Twelve TO-220 power transistors drive the recorder's three motors, and this part cools them all. One per recorder, 300 a year.

Datum: y = 0 is the face that the transistors lie on, z = 0 the top of the 2 mm aluminium tray below, and x = 0 the middle of the case.

- Tab holes: z = 25.1, in three groups of four at 12 mm pitch, starting at x = -119, -29 and 61.
- Tray holes for M3, from below: x = -140, -65 and 100, at y = 14.
- Room: x from -165 to 130, back to y = 22, and up to z = 39, where leads cross. Circuit boards stand just in front of y = 0.

The worst steady case is one axis held by a hand: 21 W from one group. Aim to keep the seats under 120 °C in still air at 40 °C.

All twelve seats lie in one line, so a single 264 mm length of 6063 extrusion serves them and spreads one group's heat to the rest.

The section is an upright plate, 4 mm thick and 38 mm high, on a foot 20 mm deep. The plate gives each M3 transistor screw 4 mm of thread, and the foot does the same for the three tray screws. Four fins, 2 mm thick, stand 16 mm out at 8 mm pitch. The tapped holes come out between two of them.

The surface is about 0.055 m². At 5 W/m²K, 21 W warms it by 21 / (0.055 x 5) = 76 K, so the sink averages about 116 °C. The loaded seats run hotter than that, but the foot also passes heat to the tray. Whether they stay under 120 °C has to be tested.

The fins run along the extrusion and so lie horizontally. Upright fins would cool better, but would have to be cut separately.

It is painted black, except at the seats.

The part in build123d (millimetres):

```python
"""Heat sink."""

from build123d import *

X, Y, Z = Vector(1, 0, 0), Vector(0, 1, 0), Vector(0, 0, 1)
UP = (Align.CENTER, Align.CENTER, Align.MIN)
CUT = Mode.SUBTRACT
TRAY_Z = 17
TRAY_T = 2
TRAY_TOP = TRAY_Z + TRAY_T
PCB_T = 1.6
STANDOFF_H = 8
PCB_Z = TRAY_Z + STANDOFF_H
SERVO_AT = [(x, 64) for x in (-110, -20, 70)]
SINK_X = (-152, 112)
SINK_H = 38
SINK_T = 4
SINK_FIN = 16
SINK_SCREWS_X = (-140, -65, 100)
TAB_HOLE_Z = PCB_Z + PCB_T + 17.5
TRANSISTORS_X = [-9 + 12 * k for k in range(4)]
TABS_X = [x + u for x, _ in SERVO_AT for u in TRANSISTORS_X]


def prism(axis, sketch, span, mode=Mode.ADD):
    """Extrudes a sketch over span: drawn in y, z for X, in x, z for Y, and in x, y for Z."""
    plane = Plane.YZ if axis == X else Plane.XZ if axis == Y else Plane.XY
    extrude(Pos(axis * span[0]) * (plane * sketch), span[1] - span[0], dir=axis, mode=mode)


def rounds(spots, way, d, length, mode=Mode.ADD):
    """Cylinders that start at the spots and run along way."""
    with Locations(*[Plane(spot, z_dir=way) for spot in spots]):
        Cylinder(d / 2, length, align=UP, mode=mode)


def holes(spots, way, d, depth):
    rounds(spots, way, d, depth, CUT)


with BuildSketch() as section:
    Rectangle(SINK_T, SINK_H, align=Align.MIN)
    Rectangle(SINK_T + SINK_FIN, SINK_T, align=Align.MIN)
    with Locations(*[(SINK_T + SINK_FIN / 2 - 1, SINK_H - 1 - 8 * k) for k in range(4)]):
        SlotOverall(SINK_FIN + 2, 2)
with BuildPart() as sink:
    prism(X, section.sketch, SINK_X)
    holes([(x, SINK_FIN - 2, 0) for x in SINK_SCREWS_X], Z, 3, SINK_T)
    holes([(x, 0, TAB_HOLE_Z - TRAY_TOP) for x in TABS_X], Y, 3, SINK_T)

result = sink.part
```
